- Covers the near end of a steel rod in a children's table game, and is what the fingers hold.
- Datum: the rod's end face.
- Rod: 4.5 mm across, plated, with a 0.5 mm chamfer at the end. It sticks out 53 mm from a wall, and fingers also need room behind the cap.
- A second capped rod is hinged 23 mm to the side, 504 mm back. The two caps touch when the rods close, which stops the swing.
- It must stand a 67 N pull along the rod (ASTM F963) and 50 N across it.
- It is never taken off again.
- Indoors, damp hands, ages six and up.
- 40,000 a year.

At 40,000 a year an injection-moulded cap is the natural choice, here in black PVC. A snap bead would need an undercut in the mould and a groove in the rod, so the bore is plain and the cap is held with cyanoacrylate.

The bore is 14.5 mm deep. Allowing for the rod's chamfer, the glue covers π × 4.5 × 14 = 198 mm², and 67 N loads it to only 0.34 MPa. The bore measures 4.6 mm at its floor and about 4.85 mm at its mouth, which leaves room for the glue and gives the core 0.5° of draft.

The outside is 7 mm across at the mouth with the same draft, so the wall stays about 1.07 mm thick and cools evenly. The cap is 16 mm long, with a 1.5 mm end rounded to R0.6 for fingers. A 1 mm hole through that end lets out the air that would otherwise push the cap back off the wet glue.

The model, in FreeCAD:

```python
"""Cap. Mouth on z = 0. The hole in its end lets the air out as it is pushed on."""

import math

import FreeCAD as App
import Part
from FreeCAD import Vector

ROD_D = 4.5
CAP_D, CAP_L, CAP_R, CAP_DRAFT = 7, 16, 0.6, 0.5
CAP_BORE, CAP_END = ROD_D + 0.1, 1.5  # the bore at its floor, with room for cyanoacrylate
VENT_D = 1

bore_depth = CAP_L - CAP_END
draft = math.tan(math.radians(CAP_DRAFT))
mouth_d = CAP_BORE + 2 * bore_depth * draft

bore = Part.makeCone(mouth_d / 2, CAP_BORE / 2, bore_depth)
vent = Part.makeCylinder(VENT_D / 2, CAP_L + 1, Vector(0, 0, 0))

cap = Part.makeCone(CAP_D / 2, CAP_D / 2 - CAP_L * draft, CAP_L)
end_edges = [e for e in cap.Edges if e.BoundBox.ZMin > CAP_L / 2]
cap = cap.makeFillet(CAP_R, end_edges)
cap = cap.cut(bore).cut(vent)

result = cap
Part.show(result)
```
